- Connects a vacuum gripper to a robot's wrist; 300 a year.
- Datum: the seat plane on the gripper. The robot's face lies 91.8 mm above it.
- Robot side: 57 mm centring recess at least 6 mm deep, eight M4 screws from the robot on a 66 mm circle, and a 4 mm dowel on that circle midway between two of them.
- Gripper side: recess 32 mm across and 2 mm deep, four M5 threads on a 17 mm circle, and a 3 mm dowel at 10 mm radius, midway between two of them, that stands 5 mm proud. Seen from the robot, the 4 mm dowel lies a quarter turn clockwise from this one.
- A plastic cover surrounds it with a 34.5 mm hole. Its roof climbs to 59 mm above the seat at 40 mm from the axis. The flange must lift out with the cover in place.
- Loads: 350 N pull with 18 N m; or 80 N sideways, acting 358 mm from the robot's face.

Only something slimmer than 34.5 mm can lift out through the cover, so the flange is a tube, 31.96 mm outside and 27 mm inside, with an 80 mm disc on top. It has no foot wider than the tube: four M5 screws go through a 9 mm floor inside it, their heads reached down the bore.

The worst section is the tube just below the disc. There 80 N × 347 mm = 27.8 N m over 1,572 mm³ gives 18 MPa, far below what 6061-T6 bears. A 45 degree cone widens the tube under the 4 mm disc, and a matching cone inside keeps the wall there at 3.2 mm.

The spigot is 56.96 x 5.8 mm, and the hole for the robot's dowel is 4.05 mm. At 57 x 6 mm the spigot would have no play in the robot's recess, and could touch its floor before the faces meet; a 4 mm hole would have no play on the dowel. The M4 threads go right through the disc; at 29 N m the most loaded carries about 220 N.

It is turned from bar, tube first. The tube then holds it while the robot's side and the bore are cut, which keeps spigot and tube in line. The holes follow on the mill.

The part in FreeCAD (millimetres):

```python
"""Flange."""

import math
import FreeCAD as App
import Part
from FreeCAD import Vector

CUP_H = 47
PLATE_T = 2
FILM_T = 0.2
SPONGE_SET = 1
BOSS_H = SPONGE_SET + FILM_T
BASE_T = 8
BASE_Z = CUP_H + PLATE_T + BOSS_H
DECK_Z = BASE_Z + BASE_T
DOWEL_SLIP = 3.05
FLANGE_Z, DISC_D, DISC_T, SPIGOT_D, SPIGOT_H = 158, 80, 4, 56.96, 5.8  # the spigot has play in the robot's 57 x 6 recess
TUBE_D, TUBE_BORE, MOUTH_D, MOUTH_H = 32, 27, 46, 5.3
DISC_PCD, DISC_HOLES, DISC_THREAD, DISC_PIN_D = 66, 8, 4, 4.05  # the last slips over the robot's 4 mm dowel
NECK_CONE, FOOT_T, FOOT_PCD, FOOT_PIN_R, FOOT_PLAY = 7, 9, 17, 10, 0.04  # cone under the disc and bolted floor
SEAT_T = 10
SEAT_RECESS = 2
FOOT_Z = DECK_Z + SEAT_T - SEAT_RECESS
FLANGE_H = FLANGE_Z + SPIGOT_H - FOOT_Z
CLEAR = {3: 3.4, 4: 4.5, 5: 5.5}  # clearance holes, ISO 273
LEAD_IN = 0.5


def tangents(corners):
    """For each corner (x, z, radius) of a closed outline: where its arc begins, its middle and where it ends."""
    points = [Vector(x, 0, z) for x, z, *_ in corners]
    arcs = []
    for before, p, after, (_, _, *radius) in zip(points[-1:] + points[:-1], points, points[1:] + points[:1], corners):
        if radius:
            r = radius[0]
            back, ahead = (before - p).normalize(), (after - p).normalize()
            half = back.getAngle(ahead) / 2
            run = r / math.tan(half)
            arcs.append((p + back * run, p + (back + ahead).normalize() * (r / math.sin(half) - r), p + ahead * run))
        else:
            arcs.append((p, p, p))
    return arcs


def profile(corners):
    """A face in the XZ plane through corners (x, z) or (x, z, radius)."""
    arcs = tangents(corners)
    edges = []
    for (begin, middle, end), following in zip(arcs, arcs[1:] + arcs[:1]):
        if begin.distanceToPoint(end) > 1e-6:
            edges.append(Part.Arc(begin, middle, end).toShape())
        edges.append(Part.LineSegment(end, following[0]).toShape())
    return Part.Face(Part.Wire(edges))


def circle_of(count, diameter, first):
    """Places on a pitch circle, the first at that angle."""
    return [(diameter / 2 * math.cos(a := math.radians(first + 360 * k / count)), diameter / 2 * math.sin(a)) for k in range(count)]


FOOT_SCREWS = circle_of(4, FOOT_PCD, 45)
DISC_SCREWS = circle_of(DISC_HOLES, DISC_PCD, 180 / DISC_HOLES)


def flange_outside():
    """Half section from the foot to the spigot's top."""
    face, tube = FLANGE_H - SPIGOT_H, (TUBE_D - FOOT_PLAY) / 2
    return [(tube - LEAD_IN, 0), (tube, LEAD_IN), (tube, face - DISC_T - NECK_CONE), (tube + NECK_CONE, face - DISC_T), (DISC_D / 2 - 0.3, face - DISC_T), (DISC_D / 2, face - DISC_T + 0.3),
            (DISC_D / 2, face - 0.3), (DISC_D / 2 - 0.3, face), (SPIGOT_D / 2, face, 0.4), (SPIGOT_D / 2, FLANGE_H - LEAD_IN), (SPIGOT_D / 2 - LEAD_IN, FLANGE_H)]


def flange_inside():
    """Half section from the mouth down to the floor."""
    cone = FLANGE_H - MOUTH_H
    return [(MOUTH_D / 2 + LEAD_IN, FLANGE_H), (MOUTH_D / 2, FLANGE_H - LEAD_IN), (MOUTH_D / 2, cone), (TUBE_BORE / 2, cone - (MOUTH_D - TUBE_BORE) / 2), (TUBE_BORE / 2, FOOT_T, 0.4)]


flange = profile([(0, 0), *flange_outside(), *flange_inside(), (0, FOOT_T)]).revolve(Vector(0, 0, 0), Vector(0, 0, 1), 360)

# M4 threads and dowel hole for the robot's wrist
disc_z = FLANGE_H - SPIGOT_H - DISC_T
holes = [Part.makeCylinder(DISC_THREAD / 2, DISC_T, Vector(x, y, disc_z)) for x, y in DISC_SCREWS]
holes.append(Part.makeCylinder(DISC_PIN_D / 2, DISC_T, Vector(0, -DISC_PCD / 2, disc_z)))

# screws and dowel in the floor
holes += [Part.makeCylinder(CLEAR[5] / 2, FOOT_T, Vector(x, y, 0)) for x, y in FOOT_SCREWS]
holes.append(Part.makeCylinder(DOWEL_SLIP / 2, FOOT_T, Vector(FOOT_PIN_R, 0, 0)))

result = flange.cut(holes)
Part.show(result)
```
